This end shield closes a DC motor and holds its rear bearing, brushes and terminals. Datum: the yoke's end face, positive outward; angles from the top.

- Yoke: 108 mm outside, 100 mm bore; at the bottom a 3 mm pin stands 2 mm into the bore, 3.5 mm inside.
- Bearing 12 x 32 x 10 from 31 mm, then 1.5 mm for a wave washer. The rotor weighs about 3 kg.
- Four brush holders at 45, 135, 225 and 315 degrees, 16 mm out: body 24.8 mm, head 34 mm, seated 54.5 mm from the axis. Each is pinned by an M5 set screw, parallel to the axis at 44 mm radius.
- Two terminals at 14 degrees either side, 20 mm out: insulator neck 8.8 mm, head 16 mm, seated at 51.3 mm; inner insulators fit a 96 mm bore.
- Two M5 tie bolts on an 88 mm circle at 90 and 270 degrees.

The machine leaves 120 mm across. 4,000 a year.

So many seats on one cup point to a die casting, in aluminium A380, with the fits, pads and holes machined.

A register 99.94 mm across enters the yoke by 6 mm and centres the bearing on the magnets' bore. A notch in it takes the yoke's pin, so the brushes cannot be set at a wrong angle.

The cup is 46 mm long with a 4 mm end wall. The bearing seat is 32 mm across, with its floor at 42.5 mm: bearing plus washer gap. Four flat pads stand on the round wall for the holder heads, each with a 25 mm hole. Two 17 mm spot faces with 9 mm holes take the terminals.

Bosses inside the end wall, down to 33 mm, give the set screws length of thread. The seats of the tie bolts are sunk 4 mm, with the floor thickened inside. The outside tapers by 1 degree so that the casting leaves its die.

CAD program (CadQuery, mm):

```python
"""Rear shield: z = 0 on the yoke's end, Z outward, X up. YOKE_Z, REAR_Z and REAR_BEARING_Z count from the motor's mounting face."""

from math import cos, radians, sin, tan
import cadquery as cq

DRAFT, LONG_DRAFT, POCKET_DRAFT = 1.5, 1, 3
STOCK = 0.5
M5_CLEAR = 5.5
BOSS_D = 9.5
WALL = 3
REAR_BEARING = (12, 32, 10)
YOKE_D, YOKE_BORE, YOKE_Z, YOKE_L = 108, 100, 19, 124
REGISTER_L, REGISTER_PLAY = 6, 0.06  # both shields centre in the bore that carries the magnets
INDEX_D, INDEX_L, INDEX_Z = 3, 6, 3.5  # a pin under the yoke sets the brushes to the magnets
REAR_Z, REAR_L, REAR_D, REAR_BORE, BAND, END_WALL = YOKE_Z + YOKE_L, 46, 105, 96, 2.5, 4
TIE_CIRCLE = 88
TIE_RECESS_W = 20
TIE_RECESS = 4
REAR_BEARING_Z = 174
WAVE_GAP = 1.5
BRUSH_Z, BRUSH_ANGLES = 16, (45, 135, 225, 315)  # from the yoke's end
HOLDER_SEAT = 54.5
HOLDER_HOLE = 25
HOLDER_PAD_W = 35
SET_R = 44
SET_BOSS_Z = 33
STUD_Z, STUD_ANGLES, STUD_SEAT, STUD_HOLE, STUD_SPOT = 20, (-14, 14), 51.3, 9, 17
BUSH_D = 16


def turned(points):
    """A round piece on Z, from the (r, z) corners of half its section."""
    return cq.Workplane("XZ").polyline(points).close().revolve(360, (0, 0, 0), (0, 1, 0))


def peg(d, tip, root, draft=DRAFT):
    """A round boss or core on Z: d across at its tip, wider toward its root."""
    return turned([(0, tip), (d / 2, tip), (d / 2 + abs(root - tip) * tan(radians(draft)), root), (0, root)])


def polar(r, angle):
    return r * cos(radians(angle)), r * sin(radians(angle))


def bolt_circle(d, count, start):
    return [polar(d / 2, start + 360 * k / count) for k in range(count)]


def radial(angle, r):
    """At a brush or a stud of the rear shield: Z outward, X along the motor."""
    z = STUD_Z if angle in STUD_ANGLES else BRUSH_Z
    return cq.Plane(origin=(*polar(r, angle), z), xDir=(0, 0, 1), normal=(*polar(1, angle), 0))


def facing_down(x, z):
    return cq.Workplane(cq.Plane(origin=(x, 0, z), xDir=(1, 0, 0), normal=(0, 0, -1)))


TIE_HOLES = bolt_circle(TIE_CIRCLE, 2, 90)
SET_HOLES = [polar(SET_R, angle) for angle in BRUSH_ANGLES]
REGISTER_R = (YOKE_BORE - REGISTER_PLAY) / 2
REGISTER = [(REGISTER_R - 0.8, REGISTER_L + 0.3), (REGISTER_R, REGISTER_L - 0.5), (REGISTER_R, 0), (YOKE_D / 2 + 5, 0)]  # from the yoke's end inward
REAR_BOSS_Z = REAR_BEARING_Z - REAR_Z
REAR_FLOOR = REAR_BOSS_Z + REAR_BEARING[2] + WAVE_GAP
REAR_SEAT = [(REAR_BEARING[1] / 2 + 0.8, REAR_BOSS_Z - 0.3), (REAR_BEARING[1] / 2, REAR_BOSS_Z + 0.5), (REAR_BEARING[1] / 2, REAR_FLOOR), (10.5, REAR_FLOOR)]
REAR_INSIDE = [(REAR_BORE / 2, -REGISTER_L - 1), (REAR_BORE / 2, STUD_Z + BUSH_D / 2 + 1), (REAR_BORE / 2 - 2, STUD_Z + BUSH_D / 2 + 3)]


def rear_shield_casting():
    floor = REAR_L - END_WALL
    shield = peg(REAR_D - 1.5, REAR_L, 0, LONG_DRAFT).edges(">Z").fillet(1.5)

    # pads for the brush holders
    reach = HOLDER_PAD_W / 2
    pad = (
        cq.Sketch()
        .polygon([(-BRUSH_Z - 1, -reach), (reach, 1 - reach), (reach, reach - 1), (-BRUSH_Z - 1, reach), (-BRUSH_Z - 1, -reach)])
        .vertices(">X")
        .fillet(10)
    )
    for angle in BRUSH_ANGLES:
        shield = shield.union(
            cq.Workplane(radial(angle, HOLDER_SEAT + STOCK))
            .transformed(rotate=(0, LONG_DRAFT, 0))
            .placeSketch(pad)
            .extrude(-8)
        )
    shield = shield.cut(cq.Workplane("XY", origin=(0, 0, -STOCK)).circle(REAR_D).extrude(-5))

    shield = shield.union(turned([
        (0, -REGISTER_L), (REGISTER_R + 0.4, -REGISTER_L), (REGISTER_R + 0.6, -STOCK), (YOKE_D / 2, -STOCK),
        (YOKE_D / 2 - 0.1, BAND - 1), (REAR_D / 2 - 1, BAND + 1), (0, BAND + 1),
    ]))
    shield = shield.cut(turned([
        (0, -7), (REAR_BORE / 2 - 0.2, -7), (REAR_BORE / 2 - 1, floor - 2), (REAR_BORE / 2 - 3, floor), (20.5, floor), (20, REAR_BOSS_Z), (15.6, REAR_BOSS_Z),  # inside
        (15.3, REAR_FLOOR - STOCK), (11.5, REAR_FLOOR - STOCK), (11.4, REAR_FLOOR + 1), (0, REAR_FLOOR + 1),
    ]))

    # floors under the tie bolts, run into the wall
    shield = shield.union(
        facing_down(0, floor + 1)
        .rarray(1, TIE_CIRCLE - 4, 1, 2)
        .rect(TIE_RECESS_W + 2 * WALL, 14)
        .extrude(TIE_RECESS + 0.5, taper=POCKET_DRAFT)
    )
    recesses = (
        cq.Sketch()
        .rarray(1, TIE_CIRCLE + 8, 1, 2)
        .rect(TIE_RECESS_W, TIE_RECESS_W)
        .reset()
        .vertices()
        .fillet(4)
    )
    shield = shield.cut(facing_down(0, REAR_L).placeSketch(recesses).extrude(TIE_RECESS, taper=POCKET_DRAFT))

    # notch for the yoke's pin
    shield = shield.cut(
        facing_down(-REGISTER_R, INDEX_D / 2 + 0.5 - INDEX_Z)
        .rect(INDEX_L, INDEX_D + 0.1)
        .extrude(REGISTER_L, taper=-DRAFT)
    )
    for at in SET_HOLES:
        shield = shield.union(peg(BOSS_D, SET_BOSS_Z, floor + 1).translate((*at, 0)))
    return shield


shield = (
    rear_shield_casting()
    .cut(turned([(r, -z) for r, z in REGISTER + [(REGISTER[-1][0], REGISTER[0][1])]]))
    .cut(turned(REAR_SEAT + [(10.5, REAR_SEAT[0][1])]))
    .cut(turned(REAR_INSIDE + [(REAR_INSIDE[-1][0], REAR_INSIDE[0][1])]))
)
for angle in BRUSH_ANGLES:
    seat = radial(angle, HOLDER_SEAT)
    shield = shield.cut(cq.Workplane(seat).box(2 * HOLDER_PAD_W, HOLDER_PAD_W + 4, 2, centered=(True, True, False)))
    shield = shield.cut(cq.Workplane(seat).circle(HOLDER_HOLE / 2).extrude(-12))
for angle in STUD_ANGLES:
    seat = radial(angle, STUD_SEAT)
    shield = shield.cut(cq.Workplane(seat).circle(STUD_SPOT / 2).extrude(5))
    shield = shield.cut(cq.Workplane(seat).circle(STUD_HOLE / 2).extrude(-8))
shield = shield.cut(
    cq.Workplane("XY", origin=(0, 0, REAR_L))
    .pushPoints(TIE_HOLES)
    .circle(M5_CLEAR / 2)
    .extrude(-(2 * TIE_RECESS + 2))
)
shield = shield.cut(
    cq.Workplane("XY", origin=(0, 0, SET_BOSS_Z - 1))
    .pushPoints(SET_HOLES)
    .circle(5 / 2)
    .extrude(REAR_L - SET_BOSS_Z + 1)
)

result = shield
```
